Three of these a year hang a landing platform inside its capsule until release. Measure from the axis of the release pin and from your upper face, which meets the lock.

The platform's deck lies under you, and its edge is 30 mm inboard of the pin. It offers four M8 threads, 62 and 148 mm inboard and 30 mm to either side. The M12 pin comes down through you and ends 42 mm below your upper face; its washer and lock nut, 17 mm together, tighten from beneath to 15 kN. A centring cone sits on top, with a 44 mm flange and a spigot 24 mm across and 12 mm long.

Beside the pin, 66 mm outboard and 22 mm to the left as you look outboard from above, goes a connector with a 25 mm body and four M3 screws on a 27 mm square.

At 10 g each pin pulls 11 kN upward.

The pin pulls outside the deck's edge, so this is a short cantilever. Taken about the inner screws, the outer pair holds 11 × 148 / 86 = 19 kN, or 9.5 kN on each M8.

I mill it from 7075 plate, 253 × 90 × 21 mm. A window between the four screws saves weight. Beside it two 24 mm strips remain, and the stress there peaks near 150 MPa, well within this alloy.

The thickness also suits the pin: 42 − 21 − 17 leaves 4 mm of thread beyond the nut.

The cone's seat is 24 mm across and 13 mm deep, 1 mm deeper than the spigot, so the cone's flange bears on the top face. The 8 mm floor left under it takes the washer, at 15,000 / (π × 24 × 8) = 25 MPa in shear. The pin's hole is 13 mm, so that the pin can leave without binding.

All outline and window corners have a 10.5 mm radius, for an ordinary cutter.

The model, in CadQuery:

```python
"""Rim fitting."""

import cadquery as cq

FITTING_W, BOLT_Y, WEB, CORNER = 90, 30, 12, 10.5
RIM_FITTING, RIM_BOLTS = (-165, 88), (-148, -62)
SEAT_T = 21
CONE_SPIGOT = 24
CONE_SEAT = 13
PIN_THREAD = 12
PIN_PLAY = 1
LINK_AT = (66, 22)
LINK_HOLE = 25.5
LINK_BOLTS = 13.5
LINK_TAP = 9


def grid(xs, ys):
    return [(x, y) for x in xs for y in ys]


CLEAR = {3: 3.4, 5: 5.5, 6: 6.6, 8: 9}
RIM_HOLES = grid(RIM_BOLTS, (-BOLT_Y, BOLT_Y))
LINK_HOLES = grid((-LINK_BOLTS, LINK_BOLTS), (-LINK_BOLTS, LINK_BOLTS))
LINK_SCREWS = [(LINK_AT[0] + x, LINK_AT[1] + y) for x, y in LINK_HOLES]

fitting = (
    cq.Workplane("XY")
    .moveTo(sum(RIM_FITTING) / 2, 0)
    .rect(RIM_FITTING[1] - RIM_FITTING[0], FITTING_W)
    .moveTo(sum(RIM_BOLTS) / 2, 0)
    .rect(RIM_BOLTS[1] - RIM_BOLTS[0] - 2 * WEB, FITTING_W - 4 * WEB)
    .extrude(-SEAT_T)
    .edges("|Z")
    .fillet(CORNER)
)
fitting = (
    fitting.faces(">Z")
    .workplane(origin=(0, 0, 0))
    .pushPoints([(0, 0)])
    .cboreHole(PIN_THREAD + PIN_PLAY, CONE_SPIGOT, CONE_SEAT)  # the pin's washer bears under its floor
    .pushPoints([LINK_AT])
    .hole(LINK_HOLE)
    .pushPoints(LINK_SCREWS)
    .hole(2 * 1.5, LINK_TAP)  # M3
    .pushPoints(RIM_HOLES)
    .hole(CLEAR[8])
)

result = fitting
```
